Each of these covers, 480 a year, closes one quarter of the sides of an indoor cart's battery box to IP20 and is removed to reach a battery with the cart standing on its wheels. From the cart's middle at the underside of the box floor, the floor runs to X 329, the end wall then leans outward at 27 degrees, 22 mm lips along both, but for a gap in the floor's lip from X 169 to 311 where the battery slides out, carry M4 threads at X/Z 160/11, 320/11 and 371/107, and a fixed sheet closes the side from Z 206 upward, 5 mm behind the cover's plane. An 80 mm gearbox passes through at X 0, Z 50 and moves 18 mm down and 15 mm up, while a wheel of 100 mm radius on the same axis and a skirt with its lower edge at Z 175 stand outside, and the ground is at Z -50. The gearbox lies in a sheet tunnel, open at the side, which parts it from the batteries: its walls stand at X 115 to either side, and the fixed sheet comes down to its roof at Z 136. Casters hang outside too. Below Z 169 their fixed parts begin at X 424, 48 mm out from the cover, at one end of the cart, and at X 495 at the other.

The cover only has to keep fingers out, so it is a flat 2 mm S235 sheet, laser cut. Being flat, one shape serves all four places when turned over.

It follows the floor and the 27 degree end and is 210 mm high, which laps the fixed sheet by 4 mm. The 5 mm between the two planes vents the batteries and is well under the 12.5 mm that IP20 allows. The gap in the floor's lip leaves the same 5 mm. The wider opening round the gearbox leads only into the tunnel, whose walls and roof keep fingers from the batteries.

Removal sets the inner edge and the height. Lowered 43 mm, the top is at Z 167 and clears the skirt, with 7 mm left to the ground. Moved 57 mm along, the inner edge goes from X 47 to X 104 and clears the wheel. The top corner is then at X 493, behind the caster that begins at X 424, so there the cover can't be drawn straight out: its inner end is swung out under the skirt first. At 40 degrees the 389 mm top edge takes up 298 mm and ends at X 402, 22 mm short of the caster. At the other end the corner stays 2 mm short of the caster's fixed parts, and the cover is drawn straight out. At both ends the caster's wheel must trail toward its own end of the cart, so the cart is rolled a little first if it doesn't. At X 47 it also stands 7 mm from the gearbox.

Three 4.5 mm holes match the threads, all below the skirt, where a driver reaches them. The corners have 2 mm radii.

CAD program (build123d, mm):

```python
"""Side cover, lying flat: X runs from the cart's middle, Y is the height from the underside of the box floor, and z = 0 is the middle of the sheet."""

from functools import cache
from math import cos, radians, sin, tan
from build123d import *

CLEAR = {3: 3.4, 4: 4.5, 5: 5.5, 6: 6.6, 8: 9, 10: 11}  # ISO 273 medium
BOX_L = 658
BOX_SLOPE = 27
BOX_T = 2
MOTOR_GAP, COVER_H = 94, 210  # the side covers end behind the wheel and the skirt, and come off past both
SCREW_EDGE, FLOOR_SCREWS, SLOPE_SCREWS = 11, (160, 320), (114,)


def on_slope(along, inward):
    """A place in the side of the box, from its bottom corner up the slope and square to it."""
    a = radians(BOX_SLOPE)
    return BOX_L / 2 + along * sin(a) - inward * cos(a), along * cos(a) + inward * sin(a)


COVER_HOLES = [(x, SCREW_EDGE) for x in FLOOR_SCREWS] + [on_slope(s, SCREW_EDGE) for s in SLOPE_SCREWS]


def rounded(*points):
    """An outline through (x, y) points; a third number rounds that corner."""
    face = Face(Wire.make_polygon([p[:2] for p in points]))
    for x, y, r in (p for p in points if len(p) > 2):
        face = face.fillet_2d(r, [face.vertices().sort_by_distance((x, y, 0))[0]])
    return face if face.normal_at().Z > 0 else -face


@cache
def make_side_cover():
    with BuildPart() as cover:
        extrude(rounded((MOTOR_GAP / 2, 0, 2), (BOX_L / 2, 0, 2), (BOX_L / 2 + COVER_H * tan(radians(BOX_SLOPE)), COVER_H, 2), (MOTOR_GAP / 2, COVER_H, 2)), BOX_T / 2, both=True)
        with Locations(*COVER_HOLES):
            Hole(CLEAR[4] / 2)
    return cover.part


result = make_side_cover()
```
